Please design the piece that keeps a sliding die half down in its seat. One lies along each side of the die, on both the moving and the fixed seat, so a press has four: 1,600 a year.

Datum: centre of the die's parting face, z toward the opposite die, y along the die, which is 68 mm long. The piece sits on the seat at z -7 and must stay below z -1. The die's edge runs under it, at z -7.2, out to x 40.3; above that edge the die ends at x 37.5. Two M4 threads are at x 45, y ±8.

On the moving seat these pieces also stop the ram from turning. They slide between frame flats at x ±44, which begin beyond y ±28; between those the frame is a 104 mm bore. The fixed seat makes a quarter turn in the frame when it is taken out; the frame is wider there, with a radius of 55.5 mm at z -1 and 56.5 mm at z -3. A die weighs 1 kg and may hang upside down. If a crimped lug sticks in the dies, the ram's return spring pulls on them with up to 1,470 N, shared by the two pieces on each seat.

A flat plate does both jobs. It is laser-cut from 4 mm C45, drilled, hardened to 40 HRC because dies and frame rub on it, and blackened.

Its inner edge is at x 38, so it clears the die's rebate by 0.5 mm and covers 2.3 mm of the edge below. The outer edge follows a 103 mm circle inside the bore. Near each end it becomes a straight at x 43.5, which runs on the frame's flat with 0.5 mm of play and keeps the ram from turning. On the fixed seat the corners swing at a radius of 55.2 mm and clear the frame by over 1 mm.

The underside is ground away at both ends, 1.5 mm over 5 mm, to lead the die in, and the inner corners are cut back 1.5 mm. Countersunk holes keep the M4 heads flush, so the top stays at z -3.

A stuck lug loads each plate with 1,470 / 2 = 735 N, at most 7 mm inside the screws. With the plate heeling 5.5 mm outside them, each screw takes 735 x 12.5 / 5.5 / 2 = 835 N, which an M4 bears easily. Along the line of the screws the plate is 50 mm long, and less two countersinks of 9 mm, 32 mm is left to bend: 735 x 7 / (32 x 4² / 6) = 60 MPa, little for C45 at 40 HRC.

The part in CadQuery (millimetres):

```python
"""Die retainer. Holds the die's edge down; on the ram its ends run on the frame's flats and keep the ram from turning.

z = 0 is the plate's underside, which lies at z -7 from the brief's datum; x and y are the brief's.
"""

import cadquery as cq

WINDOW_W = 88
DIE_L = 68
REBATE_X = 37.5
RETAINER_T, RETAINER_D, RETAINER_PLAY = 4, 103, 0.5
RETAINER_SCREWS, RETAINER_RAMP = [(45, -8), (45, 8)], (5, 1.5)
HEAD = {4: 8.96}
CLEAR = {4: 4.5}

end, (run, rise) = DIE_L / 2, RETAINER_RAMP

retainer = (
    cq.Workplane("XY")
    .circle(RETAINER_D / 2)
    .extrude(RETAINER_T)
    .union(cq.Workplane("XY").rect(WINDOW_W - 2 * RETAINER_PLAY, DIE_L).extrude(RETAINER_T))
    .intersect(
        cq.Workplane("XY", origin=(REBATE_X + RETAINER_PLAY, 0, 0))
        .box(RETAINER_D, DIE_L, RETAINER_T, centered=(False, True, False))
    )
    .edges("|Z")
    .edges("<X")
    .chamfer(rise)
)

# lead-ins for the die
lead_in = (
    cq.Workplane("YZ")
    .polyline([(end - run, 0), (end, 0), (end, rise)])
    .close()
    .extrude(RETAINER_D)
)
retainer = retainer.cut(lead_in).cut(lead_in.mirror("XZ"))

result = (
    retainer.faces(">Z")
    .workplane(origin=(0, 0, RETAINER_T))
    .pushPoints(RETAINER_SCREWS)
    .cskHole(CLEAR[4], HEAD[4], 90)
)
```
